Needed: the end plate of a large rotor that lifts sludge with two opposed scoops. Everything is measured from the rotor's axis, with the rotor level. The scoops' sheets have an outer radius of 188 mm about centres 315 mm out and 20 mm off the level line, one up and one down. The lips sweep a radius of 520 mm. Between the scoops is a closed core, 306 mm high over its sheets, with a bar 15 mm thick on its top and bottom. A stub shaft has a 120 mm body, which stands in the plate, ends flush with its outer face and has a second support 138 mm further in. The stub brings up to 2.75 kN m of torque, 8.8 kN of weight and 1.8 kN m of bending. Sludge must not spill from the scoops' ends. The core is welded shut, with this plate last, so the stub can be welded to it only from outside. 60 a year, for wet sludge with ammonia.

The two supports turn the stub's bending into a pair of forces, 1.8/0.138 = 13 kN each, that lie in the planes of the plates. With the weight, this plate sees at most 22 kN in its own plane, which 12 mm of stainless 304 takes easily. If it carried all the torque too, the weld round the 120 mm body would see about 24 MPa from the torque and 12 MPa from the 22 kN, so 36 MPa at a 5 mm throat. A square bore would not allow that throat: the body ends flush, which leaves no room for a fillet and no groove. So the bore has a bevel 7 mm deep at 45° on the outer face, 2 mm of which is allowed for a poor root. Left and right plates therefore differ, but only in which face is bevelled. The program builds the right one, whose outer face looks along +x; 30 a year are made of each.

The outline follows what it closes. Arcs of 200 mm radius about the scoops' centres leave a 12 mm ledge outside the sheets for a fillet weld. Arcs of 100 mm carry the edge over the core and its bars. The farthest point is 516 mm from the axis, inside the swept circle.

The plate is solid apart from two holes, so the scoops are closed at their ends. One is the 120.2 mm bore for the stub. The other is an 8 mm vent into the core, which lets air out during welding. Left open, it would let wet sludge into the core, so it is welded up once the other seams have cooled. The plate is laser cut and stays flat, and the bevel is then milled.

CAD program (OpenSCAD, mm):

```openscad
// Rotor end.

$fn = 360;

HEAVY_T = 12;
SEAM = 0.1;  // gap where a plate is notched round another for welding
RIB_R = 200;
RIB_PEAK = [130, 100];
SCOOP_AT = [315, 20];
CORE_VENT = [8, [[0, 100]]];  // welded up once the other seams have cooled
STUB_BODY = [120, 150];
BORE_BEVEL = 7;  // at 45 degrees, for a 5 mm throat and 2 mm of poor root
eps = 0.01;

// The outline drawn round circles [centre, radius].
module drawn_round(circles) {
    hull()
        for (c = circles)
            translate(c[0]) circle(r = c[1]);
}

// Round holes, to cut from a profile.
module holes(d, points) {
    for (point = points)
        translate(point) circle(d = d);
}

t = HEAVY_T;
openings = [[STUB_BODY[0] + 2 * SEAM, [[0, 0]]]];
mouth = STUB_BODY[0] / 2 + SEAM + BORE_BEVEL;

module rib() {
    rotate([90, 0, 90])
        difference() {
            linear_extrude(height = t, center = true)
                difference() {
                    drawn_round([
                        [SCOOP_AT, RIB_R],
                        [[0, RIB_PEAK[0]], RIB_PEAK[1]],
                        [-SCOOP_AT, RIB_R],
                        [[0, -RIB_PEAK[0]], RIB_PEAK[1]]
                    ]);
                    for (o = concat(openings, [CORE_VENT]))
                        holes(o[0], o[1]);
                }
            // outer face of the right plate; the left one is bevelled on the other face
            translate([0, 0, -t / 2])
                cylinder(h = t + eps, r1 = mouth - t, r2 = mouth + eps);
        }
}

rib();
```
